- Right wall of a crimping press's C-frame, 52 mm from the left wall. Carries half of 25 kN between top pin and anvil.
- Datum (y,z): bench z=0, ram axis y=−88.
- Through: top pin Ø14 (−88,447); stop pin Ø10 (29.8,449.6); cylinder pivot Ø12 (10,78); selector Ø12 (−2.5,324), its pins Ø8 (7.2,348.1)(−18.5,344.5), Ø6 (−16.3,306.8)(15.5,311.2); cover bars Ø6 (−124,368.5)(120.5,296); anvil dowels Ø10 (−112,59)(−64,59).
- Inside: bearing sleeve Ø28 (−36.5,392), 6 kN, its shaft Ø16 running out through the wall; dowels Ø8 (−47,249)(−47,311)(−119,383)(−119,403); base screws M8, z=57, y=±35,±88.
- Outside: screws M8 (−40,463)(90.5,364)(−47,267)(−47,294)(−51,82); M5 (107,79).
- Air: inlet Ø13.5 (83,141); fittings Ø20 (−1.9,117.1), Ø26 (6.5,258.6); hoses Ø16 (−22,290), Ø24 (71,300), Ø12 (72,92).
- M4: (120.5,89)(120.5,199)(120.5,309)(−40,319.5)(−11,83)(92,268)(35.8,257.5)(−2,222)(61,272)(−33,270)(38,84)(−47,193)(−47,182); clearance (2.3,441.6)(10,448.1).
- M3: (23.5,157)(39.5,219)(−31,207)(−15,207)(−28,149.5)(−10,149.5).
- Key access around (−88,341).
- Die holders, Ø45, stand between the walls on the ram axis. Wires and keys cross the throat at z=117–190, up to 16 mm behind the ram.
- 300 yearly, indoors.

The plate must hold many axes in place while 12.5 kN tries to open its mouth. I cut it by laser from 10 mm S355, then mill and ream it from both sides. It is powder coated with fits and threads masked.

The top pin presses on about 14 x 9 mm, or 100 N/mm². In the lower jaw, half the plate's load on a 24 mm lever gives 150 N m on a depth of 50 mm, less a countersink: about 60 N/mm². Both are far below the yield of 355.

The throat lies 29.5 mm behind the ram's axis. Its corners have radii of 30 and 40 mm, because the frame's bending peaks there. At the dies' rear end, 16 mm behind the ram, they still leave z=106–191 open for wires and keys.

The bearing seat is bored 8.5 mm deep from inside. The lip of 1.5 mm that remains stops the sleeve. The dowel holes for guide block and bridge are blind, so the dowels cannot work out. A slot of 50 x 8 mm, chamfered outside, gives the key its access. The hose holes are chamfered on both faces, so that no edge cuts a hose.

CAD program (FreeCAD, mm):

```python
"""Right plate."""

import FreeCAD as App
import Part
from FreeCAD import Vector
from math import acos, atan2, cos, degrees, dist, radians, sin, tan

UP = Vector(0, 0, 1)
DOWN = Vector(0, 0, -1)
HANDS = (-1, 1)  # left, right


def polar(centre, radius, angle):
    return centre[0] + radius * cos(radians(angle)), centre[1] + radius * sin(radians(angle))


def heading(start, end):
    return degrees(atan2(end[1] - start[1], end[0] - start[0]))


SUNK_HEAD = 2.24
CLEAR = {3: 3.4, 4: 4.5, 5: 5.5, 6: 6.6, 8: 9}
RUN = 0.04
BASE_Z = 47
BASE_T = 20
BASE_L = 260
WING_SCREWS = [(y, BASE_Z + BASE_T / 2) for y in (-88, -35, 35, 88)]
PLATE_T, PLATE_EDGE = 10, 1
FRONT_Y, REAR_Y, TOP_Z = -BASE_L / 2, BASE_L / 2, 477.5
KINK_Z, BACK_SLOPE, CROWN_R = 321, 27, 100
NOSE_Y, NOSE_R, CHIN_Z, NECK_Z, CHIN_R = -148, 60, 392, 339, 150
THROAT_Y, JAW_Z, ANVIL_TOP = -58.5, 196, 96
JAW_R, THROAT_TOP_R, THROAT_FOOT_R = 15, 30, 40
RAM_Y = -88
SLOT_Z, SLOT_L, SLOT_H, SLOT_CHAMFER = 341, 50, 8, 4
SPACERS = [(-40, 463), (90.5, 364)]
BAR_END_D = 6
COVER_BARS = [(-124, 368.5), (120.5, 296)]
FRONT_WAY, REAR_WAY, LOW_WAY = (-22, 290), (71, 300), (72, 92)  # hoses pass straight through both plates, clear of the cylinder's way out
HOSE_CHAMFER = 1
HOSE_HOLES = [(FRONT_WAY, 16), (REAR_WAY, 24), (LOW_WAY, 12)]
ROD_PORT_HOLE_D = 26
CAP_PORT_HOLE_D = 20
INLET_HOLE_D = 13.5
TIE_SCREW = 9
GUIDE_SCREWS, GUIDE_DOWELS = [(-47, 267), (-47, 294)], [(-47, 249), (-47, 311)]
ANVIL_SCREW = (-51, 82)
ANVIL_DOWELS = [(-112, 59), (-64, 59)]
GUIDE_DOWEL_D = 8
ANVIL_DOWEL_D = 10
DOWEL_L = 24
GUIDE_DOWEL_IN = 17
TOP_PIN, SHAFT = (RAM_Y, 447), (-36.5, 392)
LINK_L = 38
TOP_PIN_END_D, TOP_PIN_FILLET = 14, 1
CRANK_R = 20
CONROD_L = 31.5
LEVER_R = 71.5
LEVER_SPREAD = 109
LEVER_HUB_R = 15
LEVER_END_R = 12.5
SHORT_STROKE = 5.4
SHUT_SHORT = 0.5  # the toggle stops so far short of straight: 25 kN at 5 bar, and at 6 bar it stalls at about 31
SHAFT_D = 16
SHAFT_HOLE_D = SHAFT_D + 1
BEARING_SEAT_D = 28
BEARING_LIP = 1.5
STOP_PIN_D, STOP_PIN_END_D, STOP_PIN_WAY = 12, 10, 66
PIVOT, CLEVIS_D = (10, 78), 12  # above the base: with both its pins drawn to the left, the cylinder comes out downward
CYLINDER_L = 170
MOUNT_H = 24
PORT_OFFSET, PORT_END = -15, 14


def linkage(opening):
    """Rod pin when the dies stand so far apart."""
    drop = LINK_L - (SHUT_SHORT + opening) / 2
    knee = polar(TOP_PIN, LINK_L, degrees(acos(drop / LINK_L)) - 90)
    span = dist(SHAFT, knee)
    crank = heading(SHAFT, knee) - degrees(acos((span**2 + CRANK_R**2 - CONROD_L**2) / (2 * span * CRANK_R)))
    return polar(SHAFT, LEVER_R, crank - LEVER_SPREAD)


ROD_PIN = linkage(SHORT_STROKE)
ROD_PIN_SHUT = linkage(0)
LEVER_ANGLE, CYLINDER_ANGLE = heading(SHAFT, ROD_PIN), heading(PIVOT, ROD_PIN)
LEVER_TO_SHUT = heading(SHAFT, ROD_PIN_SHUT) - LEVER_ANGLE
STOP_PIN = polar(ROD_PIN_SHUT, LEVER_END_R + STOP_PIN_D / 2, STOP_PIN_WAY)
SELECTOR = (-2.5, 324)
SELECTOR_D = 12
SELECTOR_ANGLE = 68
SELECTOR_TURN = 60
INDEX_R, INDEX_D = 26, 8
INDEX_PINS = [polar(SELECTOR, INDEX_R, SELECTOR_ANGLE + turn) for turn in (0, SELECTOR_TURN)]
ARM_HUB_R = 12
TAIL_L = 18
TAIL_R = 4
TAIL_STOP_D = 6
TAIL_FLANK = degrees(acos((ARM_HUB_R - TAIL_R) / TAIL_L))
TAIL_STOPS = [
    polar(polar(SELECTOR, -TAIL_L, SELECTOR_ANGLE + turn), -TAIL_R - TAIL_STOP_D / 2 - RUN, SELECTOR_ANGLE + turn + hand * TAIL_FLANK)
    for hand, turn in zip(HANDS, (0, SELECTOR_TURN))
]
CROSSHEAD_L = 38
GIB_T = 4
BRIDGE_T = 16
BRIDGE_Y = RAM_Y - CROSSHEAD_L / 2 - GIB_T
BRIDGE_DOWELS = [(BRIDGE_Y - BRIDGE_T / 2, z) for z in (383, 403)]
GUARD_TRAVEL = 25
UPPER_TONGUE_Z = (241, 262)
ACTUATOR_Y = -47
ACTUATOR_NECK = 16
ROD_OUT = ACTUATOR_NECK + GUARD_TRAVEL
BRACKET_SCREWS = (-7, -18)
GUARD_EDGE = UPPER_TONGUE_Z[0]  # the lower guard is worked on the left, the upper on the right
ACTUATOR_Z = GUARD_EDGE - ROD_OUT
FLANGE_SCREWS = [(120.5, z) for z in (89, 199, 309)]
COVER_POSTS = [(-40, 319.5), (-11, 83)]
INLET = (83, 141)
BLOCK_SCREW = (107, 79)
MAIN_VALVE = (31.5, 188)
MAIN_VALVE_HOLES = [(-8, -31), (8, 31)]
STEM_D = 4
STEM_OUT = 5
STEM_PRESS = 2
LIMIT_HOLES = [(-5, -3.5), (5, -3.5)]
INTERLOCK_HOLES = [(-8, -6), (8, -6)]
LOGIC_HOLES = [(-9, -6.5), (9, -6.5)]
END_VALVE_ANGLE, END_VALVE_ALONG = 40, 65
SENSOR_Y, SHUTTLE_VALVE = -23, (-19, 156)


def rounded(corners):
    """A face through corners (x, y) or (x, y, radius)."""
    points, stops = [Vector(c[0], c[1], 0) for c in corners], []
    for k, corner in enumerate(corners):
        here, radius = points[k], corner[2] if len(corner) > 2 else 0
        back, on = (points[k - 1] - here).normalize(), (points[(k + 1) % len(points)] - here).normalize()
        half = back.getAngle(on) / 2
        crown = here + (back + on).normalize() * (radius / sin(half) - radius) if radius else None
        stops.append((here + back * (radius / tan(half)), crown, here + on * (radius / tan(half))))
    edges = []
    for k, (start, crown, end) in enumerate(stops):
        if (start - stops[k - 1][2]).Length > 1e-6:
            edges.append(Part.LineSegment(stops[k - 1][2], start).toShape())
        if crown is not None:
            edges.append(Part.Arc(start, crown, end).toShape())
    return Part.Face(Part.Wire(edges))


def slot(centre, length, height):
    """A face with round ends, lying along x."""
    x, y = centre
    r = height / 2
    half = length / 2 - r
    a, b = Vector(x - half, y - r, 0), Vector(x + half, y - r, 0)
    c, d = Vector(x + half, y + r, 0), Vector(x - half, y + r, 0)
    return Part.Face(Part.Wire([
        Part.LineSegment(a, b).toShape(),
        Part.Arc(b, Vector(x + half + r, y, 0), c).toShape(),
        Part.LineSegment(c, d).toShape(),
        Part.Arc(d, Vector(x - half - r, y, 0), a).toShape(),
    ]))


def bore(plate, points, way, d, depth):
    """Flat-bottomed or through holes from points on a face."""
    return plate.cut([Part.makeCylinder(d / 2, depth, p, way) for p in points])


def sink(plate, points, way, d, angle=90):
    return plate.cut([Part.makeCone(d / 2, 0, d / 2 / tan(radians(angle / 2)), p, way) for p in points])


def countersunk(plate, points, way, d, depth):
    plate = bore(plate, points, way, CLEAR[d], depth)
    return sink(plate, points, way, SUNK_HEAD * d)


def level(places, z):
    return [Vector(p[0], p[1], z) for p in places]


def on_plate(at, holes, toward=90, hand=1):
    """Holes of a part whose y points at that angle and whose z runs to that hand."""
    return [polar(polar(at, hand * x, toward - 90), y, toward) for x, y in holes]


LEVER_FLANK = degrees(acos((LEVER_HUB_R - LEVER_END_R) / LEVER_R)) + LEVER_ANGLE + LEVER_TO_SHUT  # normal of its upper edge, dies shut
END_VALVE_BALL = polar(polar(SHAFT, LEVER_HUB_R + STEM_D / 2, LEVER_FLANK), END_VALVE_ALONG, LEVER_FLANK - 90)
END_VALVE = polar(END_VALVE_BALL, STEM_OUT - STEM_PRESS - STEM_D / 2, END_VALVE_ANGLE + 90)
SENSOR = (SENSOR_Y, GUARD_EDGE - (GUARD_TRAVEL + STEM_OUT - STEM_PRESS))
CAP_PORT, ROD_PORT = (
    polar(polar(PIVOT, MOUNT_H + z, CYLINDER_ANGLE), PORT_OFFSET, CYLINDER_ANGLE - 90) for z in (PORT_END, CYLINDER_L - PORT_END)
)
VALVE_SCREWS = [*on_plate(SENSOR, INTERLOCK_HOLES), *on_plate(SHUTTLE_VALVE, LOGIC_HOLES)]
SIDE_TIE_AT = [
    ((83, 268), -90, -1), ((28, 262), 60, 1), ((-11, 222), 90, 1),
    ((70, 272), -90, 1), ((-24, 270), -90, 1), ((38, 93), 0, 1),
]
TIE_SCREWS = [on_plate(at, [(TIE_SCREW, 0)], toward, hand)[0] for at, toward, hand in SIDE_TIE_AT]
ROD_PORT_HOLE = (ROD_PORT[0] - 3, ROD_PORT[1])  # midway in the cylinder's swing


def side_plate():
    """The outline and most of the holes. x and y are the product's y and z; z runs to the right."""
    inner, outer = 0, PLATE_T
    inward, outward = DOWN, UP
    crown_y = REAR_Y - (TOP_Z - KINK_Z) * tan(radians(BACK_SLOPE))
    outline = [
        (FRONT_Y, BASE_Z), (REAR_Y, BASE_Z), (REAR_Y, KINK_Z), (crown_y, TOP_Z, CROWN_R), (NOSE_Y, TOP_Z, NOSE_R), (NOSE_Y, CHIN_Z, CHIN_R),
        (FRONT_Y, NECK_Z, CHIN_R), (FRONT_Y, JAW_Z, JAW_R), (THROAT_Y, JAW_Z, THROAT_TOP_R), (THROAT_Y, ANVIL_TOP, THROAT_FOOT_R), (FRONT_Y, ANVIL_TOP),
    ]
    through = [
        ([TOP_PIN], TOP_PIN_END_D), ([SHAFT], SHAFT_HOLE_D), ([STOP_PIN], STOP_PIN_END_D), ([PIVOT], CLEVIS_D), ([SELECTOR], SELECTOR_D),
        (SPACERS, CLEAR[8]), (COVER_BARS, BAR_END_D), (ANVIL_DOWELS, ANVIL_DOWEL_D), (TIE_SCREWS, 4),
        (FLANGE_SCREWS + COVER_POSTS, 4), (VALVE_SCREWS, 3), ([(ACTUATOR_Y, ACTUATOR_Z + z) for z in BRACKET_SCREWS], 4),
    ]
    plate = rounded(outline).extrude(UP * PLATE_T)
    rims = [e for e in plate.Edges if abs(e.CenterOfMass.z - PLATE_T / 2) > PLATE_T / 4]
    plate = plate.makeChamfer(PLATE_EDGE, rims)
    plate = plate.cut(slot((RAM_Y, SLOT_Z), SLOT_L, SLOT_H).extrude(UP * PLATE_T))
    slot_rim = [
        e for e in plate.Edges
        if abs(e.CenterOfMass.z - outer) < 1e-4
        and abs(e.CenterOfMass.x - RAM_Y) < SLOT_L / 2
        and abs(e.CenterOfMass.y - SLOT_Z) < SLOT_H
    ]
    plate = plate.makeChamfer(SLOT_CHAMFER, slot_rim)
    for places, d in through:
        plate = bore(plate, level(places, 0), UP, d, PLATE_T)
    for place, d in HOSE_HOLES:
        plate = bore(plate, level([place], 0), UP, d, PLATE_T)
        plate = sink(plate, level([place], 0), UP, d + 2 * HOSE_CHAMFER)
        plate = sink(plate, level([place], PLATE_T), DOWN, d + 2 * HOSE_CHAMFER)
    plate = sink(plate, level([TOP_PIN], inner), outward, TOP_PIN_END_D + 2 * TOP_PIN_FILLET)
    plate = bore(plate, level([SHAFT], inner), outward, BEARING_SEAT_D, PLATE_T - BEARING_LIP)
    plate = bore(plate, level(GUIDE_DOWELS + BRIDGE_DOWELS, inner), outward, GUIDE_DOWEL_D, DOWEL_L - GUIDE_DOWEL_IN + 0.5)
    plate = countersunk(plate, level([*GUIDE_SCREWS, ANVIL_SCREW], outer), inward, 8, PLATE_T)
    plate = countersunk(plate, level([BLOCK_SCREW], outer), inward, 5, PLATE_T)
    plate = countersunk(plate, level(WING_SCREWS, inner), outward, 8, PLATE_T)
    return plate


plate = side_plate()
for places, d in [
    (INDEX_PINS, INDEX_D), (TAIL_STOPS, TAIL_STOP_D), ([INLET], INLET_HOLE_D), ([CAP_PORT], CAP_PORT_HOLE_D), ([ROD_PORT_HOLE], ROD_PORT_HOLE_D),
    (on_plate(END_VALVE, LIMIT_HOLES, END_VALVE_ANGLE - 90, -1), CLEAR[4]), (on_plate(MAIN_VALVE, MAIN_VALVE_HOLES), 3),
]:
    plate = bore(plate, level(places, 0), UP, d, PLATE_T)

result = plate.removeSplitter()
Part.show(result)
```
